Under the two doors of a gas cylinder cabinet, a plinth closes the space 900 mm wide and 40 mm deep in front of the body and carries both lower door pivots, 11 mm in from the sides and 18 mm behind the front, with about 17 kg on each. The doors begin 87.5 mm above the room floor and have outer corners of 20 mm radius; a 3 mm pivot plate of 897.5 x 37.5 mm goes flush into the plinth's top, and the pivot pins are put in from below. The body's M5 screws arrive from behind, 432 mm either side of the centreline and 22 and 60 mm up, and no fixing may show from the room, which is dry; output is 400 cabinets a year.

The plinth is one strip of 1 mm DC01, laser cut and folded round the front and both sides. It is 85 mm high, which leaves a 2.5 mm gap under the doors, and it stands on the ground. Each door's 17 × 9.81 = 167 N therefore goes straight down the sheet. Even if only 50 mm of edge carries it, that is 167 / (50 × 1) = 3.3 MPa.

The front corners have the doors' 20 mm radius, so the outlines run on without a step. With a return flange so close behind, they are folded over a quarter-round bar.

At the rear, 35 mm flanges turn inward and hold M5 clinch nuts, 18 mm from each side. The screws come from inside the body, so none shows. The underside stays open to let the pivot pins in. The pivot plate is welded in, the seam ground flush, and the whole powder coated.

The model, in CadQuery:

```python
"""Plinth."""

import cadquery as cq

WIDTH = 900
FRONT = 40
HALF = WIDTH / 2
THIN = 1
THICK = 3
CORNER = 20
PLINTH = 85
FLANGE = 35
CLINCH_HOLE = 6.4
SIDES = (-1, 1)
FIX_X = HALF - 18
PLINTH_SCREWS = (22, 60)


def upright(y):
    """The plane at y, with x across and z up; it faces the front."""
    return cq.Workplane("XZ", origin=(0, y, 0))


def pierce(body, plane, d, points, reach=THICK):
    """Holes through the sheet that lies at the plane."""
    return body.cut(plane.pushPoints(points).circle(d / 2).extrude(reach, both=True))


height = PLINTH
screws_z = PLINTH_SCREWS

# A closed band of sheet, open at the top and bottom
band = (
    cq.Workplane("XY")
    .box(WIDTH, FRONT, height, centered=(True, False, False))
    .edges("|Z").edges("<Y").fillet(CORNER)
    .edges("|Z").edges(">Y").fillet(2 * THIN)
    .faces("|Z").shell(-THIN)
)

# The gap between the two flanges
gap = (
    cq.Workplane("XY", origin=(0, FRONT, 0))
    .box(WIDTH - 2 * FLANGE, 2 * THICK, height, centered=(True, True, False))
)
band = band.cut(gap)

band = pierce(band, upright(FRONT), CLINCH_HOLE, [(s * FIX_X, z) for s in SIDES for z in screws_z])

result = band
```
